On the side of a robot's frame, six buttons release the brakes. They stand in a row at 19 mm pitch behind a slot in a steel panel. Fitters press them through the slot with a finger, perhaps a few times a month. We need something that keeps dust, oil mist and splashes out of the slot and still lets each button be felt.

Datum is the middle of the slot, on the panel's inner face. The slot is 18 mm wide and 116 mm high. Spacers for the circuit board, 4.2 mm thick, stand in the panel 23 mm to each side, at mid-height and 74 mm above and below. The board lies 9 mm behind the panel.

A flat piece of soft sheet behind the slot is enough. NBR stands oil mist, and at 1 mm it gives way under a finger so that the button behind can be felt.

It is 32 by 132 mm, so it overlaps the slot by 7 mm at the sides and 8 mm at the ends. That is the width of the glue joint to the panel. The edges stay about 5 mm clear of the board's spacers, so it can be laid in by hand with the spacers already fitted. The corners are rounded to 4 mm, as sharp ones start to peel.

A steel-rule die cuts the outline in one stroke. There are no holes and no moulded domes; a mould would cost far more and seal no better.

The part in OpenSCAD (millimetres):

```openscad
// Button membrane, drawn where it sits on the robot's frame: the middle of the slot, on the panel's inner face,
// is at x = -62, y = -277, z = 680. Z points up the slot, and -Y out through the panel.

$fn = 96;

SHOULDER_X = 188;
SHOULDER_Z = 900;
CHEEK_OUT = 275;
GASKET = 2;

module oblong(u0, u1, v0, v1, r) {
    offset(r = r)
        translate([u0 + r, v0 + r])
            square([u1 - u0 - 2 * r, v1 - v0 - 2 * r]);
}

PANEL_AT = [-250, -220];
PANEL_Y = CHEEK_OUT + GASKET;
MEMBRANE = [-16, 16, -66, 66, 4];
MEMBRANE_T = 1;

translate([SHOULDER_X + PANEL_AT[0], -(PANEL_Y - MEMBRANE_T), SHOULDER_Z + PANEL_AT[1]])
    rotate([90, 0, 0])
        linear_extrude(height = MEMBRANE_T)
            oblong(MEMBRANE[0], MEMBRANE[1], MEMBRANE[2], MEMBRANE[3], MEMBRANE[4]);
```
